- Hinge pin between a robot's thigh and its hip fork.
- Datum: mid-plane of the fork.
- The thigh's socket is 26 mm wide, centred, with a 12 mm bore and an M4 set screw at mid-width. The pin turns with it.
- Fork ears: inner faces at ±17 mm, with 21 mm bores that stay open until the pin is in. Then a ball bearing, 12 mm bore, goes into each; its faces lie at 19.1 and 24.1 mm.
- A 15 mm washer and M5 screw close each end without loading the balls; 0.2 mm total end play.
- Motion: 80° of swing. Load: up to 250 N across the pin.
- Must come out again for repair.
- Six a year.

With the ears' bores still empty, the pin can enter from the side, even with a collar on it. I give it a collar 17 mm across and 2 mm thick that passes the 21 mm bore and stops on the socket's flank. This centres the pin without measuring.

The journals are 11.99 mm. The pin is 48.4 mm long, 0.1 mm past each bearing's outer face, so the washers tighten on the pin and leave the 0.2 mm of play. Those two ends are held within 0.03 mm.

At mid-length a groove 5 mm wide and 11 mm across takes the set screw. Any burr the screw raises stays below the journal's surface, so the pin still slides out.

250 N is little for a 12 mm pin. I choose 7075-T6 over a softer grade for the end threads and the set screw's bite. It is turned, grooved and tapped.

CAD program (build123d, mm):

```python
"""Pitch pin."""

import math
from build123d import *

SLIDE = 0.01
LEAD = 0.4  # lead-in chamfer of bores and shaft ends
FLOAT = 0.2  # end play of a shaft in a pair of bearings, so that no screw loads their balls
TAP_DRILL = {3: 2.5, 4: 3.3, 5: 4.2}
THREAD_DEPTH = {3: 8.5, 4: 9.5, 5: 11.5}
DRILL_DEPTH = {3: 10.5, 4: 12, 5: 14}
DRILL_POINT = 140
SET_GROOVE_D = 11
SET_GROOVE_W = 5
LARGE = (12, 21, 14.9)
FLANGE = 1.1
SOCKET_W = 26
PIN_COLLAR_D, PIN_COLLAR_H = 17, 2  # a pivot pin stops on its socket's side
HIP_HALF = 23
HIGH = (Align.CENTER, Align.CENTER, Align.MAX)


def spun(*points, axis=Axis.Z):
    """Revolves the profile (radius, length) about z, or about x."""
    with BuildSketch(Plane.XZ if axis == Axis.Z else Plane.XY, mode=Mode.PRIVATE) as profile:
        Polygon(*(p if axis == Axis.Z else p[::-1] for p in points), align=None)
    revolve(profile.sketch, axis)


def stepped(*steps):
    """The profile of a shaft from steps (diameter, from, to), with a chamfer on each end and on each shoulder."""
    points = [(0, steps[0][1])]
    for k, (d, start, end) in enumerate(steps):
        rise = (d - (steps[k - 1][0] if k else 0)) / 2
        fall = (d - (steps[k + 1][0] if k + 1 < len(steps) else 0)) / 2
        a, b = (min(LEAD, h / 3, (end - start) / 3) for h in (rise, fall))
        points += [(d / 2 - a, start), (d / 2, start + a)] if rise > 0 else [(d / 2, start)]
        points += [(d / 2, end - b), (d / 2 - b, end)] if fall > 0 else [(d / 2, end)]
    return [*points, (0, steps[-1][2])]


def facing(at, out):
    """A place on a face, with z pointing out of the metal."""
    return Plane(at, z_dir=out).location


def tapped(places, d):
    """Blind threads, each in its deeper core hole."""
    r = TAP_DRILL[d] / 2
    with Locations(*places):
        Hole(d / 2, THREAD_DEPTH[d])
        Hole(r, DRILL_DEPTH[d])
        with Locations((0, 0, -DRILL_DEPTH[d])):
            Cone(0, r, r / math.tan(math.radians(DRILL_POINT / 2)), align=HIGH, mode=Mode.SUBTRACT)


def shaft(steps, thread):
    """A turned shaft along z, tapped at both ends."""
    with BuildPart() as part:
        spun(*stepped(*steps))
        tapped([facing((0, 0, steps[-1][2]), (0, 0, 1)), facing((0, 0, steps[0][1]), (0, 0, -1))], thread)
    return part.part


PIN_COLLAR = (PIN_COLLAR_D, SOCKET_W / 2, SOCKET_W / 2 + PIN_COLLAR_H)
PITCH_PIN_END = HIP_HALF + FLANGE + FLOAT / 2  # the washers seat on its ends
PITCH_PIN_STEPS = [(LARGE[0] - SLIDE, -PITCH_PIN_END, PIN_COLLAR[1]), PIN_COLLAR, (LARGE[0] - SLIDE, PIN_COLLAR[2], PITCH_PIN_END)]

with BuildPart() as pin:
    add(shaft(PITCH_PIN_STEPS, 5))
    with BuildSketch():
        Circle(LARGE[0])
        Circle(SET_GROOVE_D / 2, mode=Mode.SUBTRACT)
    extrude(amount=SET_GROOVE_W / 2, both=True, mode=Mode.SUBTRACT)

result = pin.part
```
